We need the rating label for a small motor with a black aluminium frame. It must offer at least 18 × 28 mm for print and stay readable after years of oily hands and wiping.

The frame is 27.5 mm long. Its side has a flat 13.3 mm wide, between a corner of 5 mm radius below and one of 20.7 mm radius above, which turns through 90°. A mounting screw runs past the middle of the large corner with its axis 4.0 mm from the surface, and its washer is 7.6 mm across. The washer must pass over whatever is stuck there. Quantity: 20,000 a year.

The flat is 13.3 mm wide, so an 18 mm label can't lie on it whichever way it is turned. I start at the lower end of the flat and carry on round the large corner for 52°. That adds 18.8 mm of arc, giving about 32 mm, and the width along the frame is 20.5 mm, inside its 27.5 mm. The 5 mm corner is left alone, since a stiff film tends to lift from so tight a bend.

The label passes under the screw's washer, where 4.0 − 3.8 = 0.2 mm is free. At 0.1 mm thick it uses half of that. Polyester film stands oil and wiping, and it is die-cut from self-adhesive sheet as a plain rectangle. The print must stand them too, so it is put on by thermal transfer with a resin ribbon; wax would rub off.

The part in CadQuery (millimetres):

```python
"""Label. Blank rating label; it runs up the flat side and onto the round corner. X points up the flat and Z into the frame, so the flat's printed face is z = 0; the round corner begins at x = 0."""

import cadquery as cq

BODY, CORNER_R, ROUND_R = 39, 5, 20.7  # two corners are square and carry the tie screws; two are round, and keep 4 from the mounting screws' axes
LABEL_W = 20.5
LABEL_T = 0.1
LABEL_WRAP = 52

section = cq.Workplane("YZ").moveTo(0, LABEL_T / 2).rect(LABEL_W, LABEL_T)
flat = section.extrude(-(BODY - ROUND_R - CORNER_R))
wrap = (
    cq.Workplane("YZ")
    .moveTo(0, LABEL_T / 2)
    .rect(LABEL_W, LABEL_T)
    .revolve(LABEL_WRAP, (0, ROUND_R + LABEL_T), (-1, ROUND_R + LABEL_T))
)
label = flat.union(wrap)

result = label
```
